This cover closes the hatch in a drone's deck and carries the satellite receiver. Datum: deck plane z = 0 at the hull's centre, y toward the tail.

- Hatch: 76 mm wide, y = −118 to 44. The deck is flat to y = −133, then falls at 40° to y = −175; the cover continues over that slope.
- Four 10 mm holes in the deck, at x = ±48, y = ±28, must lie inside the cover's rim.
- Foam on the deck, 113 mm wide, y = −130 to 71, 3 mm thick, must be squeezed to 2 mm and no further.
- Six M3 threads at x = ±46, y = −105, −45 and 45, in nut heads 8 mm wide and 0.8 mm high.
- Receiver: 46 mm across, 14 mm high with its tape, at y = −72. It hangs level, at least 20 mm above the deck, with a clear radio view upward.
- Sun, rain, −20 to 50 °C.
- 150 a year.

The cover must pass radio signals and stand sunlight, so it is ASA. It needs screw wells, stops and a receiver seat on the inside. A formed sheet can't carry those, so it is injection moulded even at 150 a year.

The wall is 2 mm and the outer edges are rounded at 8 mm. The sides lean in from 57 mm half width at the deck to 39 mm at the crest, which frees the part from the mould. The wells taper by 1°.

Under each screw a 1.2 mm foot lands on the 0.8 mm nut head, which stops the squeeze at 2 mm. The roof slopes, so a ring 36 mm across hangs from it and ends level at z = 42 to seat the receiver.

A cross wall at y = −126 closes the rim on the flat deck. In front of it the nose stands about 1 mm off the slope and drains.

CAD program (build123d, mm):

```python
"""Canopy. Here z = 0 lies 65 mm below the deck."""

import math
from build123d import *

M3 = 3
CLEAR = {3: 3.4, 4: 4.5, 5: 5.5, 6: 6.6}
BAND_Z, DECK_Z = 30, 65
DECK_Y = 133
NOSE_Y = 175
CANOPY_WALL, CANOPY_EDGE = 2, 8
CANOPY_NOSE = ((-176, 30), (-159, 107))  # y, z
CANOPY_CREST, CANOPY_TAIL, CANOPY_END = (-32, 114), (80, 65), 71.5
CANOPY_FOOT, CANOPY_TOP = 57, 39  # half widths at the deck and at the crest
CANOPY_CHEEK = ((41, -176, 30), (58, -140, 60), (37, -159, 107))
CANOPY_SCREWS = [(side * 46, y) for side in (-1, 1) for y in (-105, -45, 45)]
CANOPY_WELL, CANOPY_SEAT = 7, 2.5  # wells of the screws
GASKET_SET = 2
BULKHEAD_Y, BULKHEAD_T = -126, 1.2  # closes the canopy's rim in front of the hatch
GNSS_Y, GNSS_SHELF_Z, GNSS_SEAT = -72, 93, 18
GNSS = (46, 13)
TAPE = 1
UP = (Align.CENTER, Align.CENTER, Align.MIN)
sin, cos, tan = (lambda a, f=f: f(math.radians(a)) for f in (math.sin, math.cos, math.tan))


def outline(*corners):
    """A face through corners (x, y) or (x, y, radius)."""
    ends = []
    for before, corner, after in zip(corners[-1:] + corners, corners, corners[1:] + corners[:1]):
        at, radius = Vector(corner[:2]), corner[2] if len(corner) > 2 else 0
        back, on = (Vector(before[:2]) - at).normalized(), (Vector(after[:2]) - at).normalized()
        half = back.get_angle(on) / 2
        ends.append((at + back * (radius / tan(half)), at + (back + on).normalized() * (radius / sin(half) - radius), at + on * (radius / tan(half))) if radius else (at, None, at))
    edges = []
    for (start, middle, end), following in zip(ends, ends[1:] + ends[:1]):
        edges += [Edge.make_three_point_arc(start, middle, end)] if middle is not None else []
        edges += [Edge.make_line(end, following[0])] if (end - following[0]).length > 1e-6 else []
    face = Face(Wire(edges))
    return face if face.normal_at().Z > 0 else -face


def drill(plane, places, d, depth):
    """Bodies of holes that enter the plane at these places and run against its normal."""
    return [Solid.make_cylinder(d / 2, depth, Plane(plane.from_local_coords(at), z_dir=-plane.z_dir)) for at in places]


def facet(a, b, c):
    """The plane through three points, facing away from the hull's middle."""
    a, b, c = Vector(a), Vector(b), Vector(c)
    normal = (b - a).cross(c - a).normalized()
    return Plane(a, z_dir=normal * math.copysign(1, normal.dot(a)))


def pebble(planes, radius, wall):
    """The convex body behind these planes with every edge rounded, less a wall all round."""
    with BuildPart() as body:
        Box(600, 600, 600)
        for plane in planes:
            split(bisect_by=plane.offset(-radius), keep=Keep.BOTTOM)
        offset(amount=radius - wall, kind=Kind.ARC)
    return body.part


def canopy_body(wall):
    across = lambda a, b: facet((-1, *a), (1, *a), (0, *b))
    planes = [across(*CANOPY_NOSE), across(CANOPY_NOSE[1], CANOPY_CREST), across(CANOPY_CREST, CANOPY_TAIL), Plane((0, 0, 10), z_dir=(0, 0, -1))]
    for s in (-1, 1):
        planes.append(facet((s * CANOPY_FOOT, 0, DECK_Z), (s * CANOPY_FOOT, 1, DECK_Z), (s * CANOPY_TOP, *CANOPY_CREST)))
        planes.append(facet(*[(s * x, y, z) for x, y, z in CANOPY_CHEEK]))
    return pebble(planes, CANOPY_EDGE, wall)


def canopy_seat():
    """All that lies under the canopy's rim: the deck with its gasket, and the nose slope with a gap that drains."""
    return outline((-NOSE_Y - 12, 0), (200, 0), (200, DECK_Z + GASKET_SET), (1 - DECK_Y, DECK_Z + GASKET_SET), (-NOSE_Y - 12, BAND_Z - 9))


RIVET_NUT_HEAD = 8  # head diameter
RIVET_NUT_HT = 0.8  # head thickness

outside, inside, deck = canopy_body(0), canopy_body(CANOPY_WALL), DECK_Z + RIVET_NUT_HT
bulkhead = outline(*[(BULKHEAD_Y + side * (BULKHEAD_T / 2 + rise * tan(0.5)), DECK_Z + rise) for side, rise in ((-1, 0), (1, 0), (1, 60), (-1, 60))])
with BuildPart() as room:
    add(inside)
    with Locations(*[(x, y, DECK_Z) for x, y in CANOPY_SCREWS]):
        Cone(CANOPY_WELL / 2 + CANOPY_WALL, CANOPY_WELL / 2 + CANOPY_WALL + 60 * tan(1), 60, align=UP, mode=Mode.SUBTRACT)
    with Locations((0, GNSS_Y, GNSS_SHELF_Z + GNSS[1] + TAPE)):
        Cone(GNSS_SEAT, GNSS_SEAT + 0.5, 20, align=UP, mode=Mode.SUBTRACT)  # ring that seats the satellite receiver
    with Locations((0, GNSS_Y, GNSS_SHELF_Z)):
        Cone(GNSS_SEAT - 1.2, GNSS_SEAT - 2.2, 40, align=UP)
    add(inside, mode=Mode.INTERSECT)
    extrude(Plane.YZ * bulkhead, amount=100, both=True, mode=Mode.SUBTRACT)
with BuildPart() as canopy:
    add(outside)
    add(room.part, mode=Mode.SUBTRACT)
    extrude(Plane.YZ * canopy_seat(), amount=100, both=True, mode=Mode.SUBTRACT)
    split(bisect_by=Plane.XZ.offset(-CANOPY_END), keep=Keep.TOP)
    with Locations(*[(x, y, deck) for x, y in CANOPY_SCREWS]):
        Cone(RIVET_NUT_HEAD / 2 - 0.2, RIVET_NUT_HEAD / 2 - 0.1, GASKET_SET - RIVET_NUT_HT, align=UP)  # feet on the rivet nuts limit the squeeze
    with Locations(*[(x, y, deck + CANOPY_SEAT) for x, y in CANOPY_SCREWS]):
        Cone(CANOPY_WELL / 2, CANOPY_WELL / 2 + 60 * tan(1), 60, align=UP, mode=Mode.SUBTRACT)
    add(drill(Plane.XY.offset(deck + CANOPY_SEAT), CANOPY_SCREWS, CLEAR[M3], CANOPY_SEAT), mode=Mode.SUBTRACT)

result = canopy.part
```
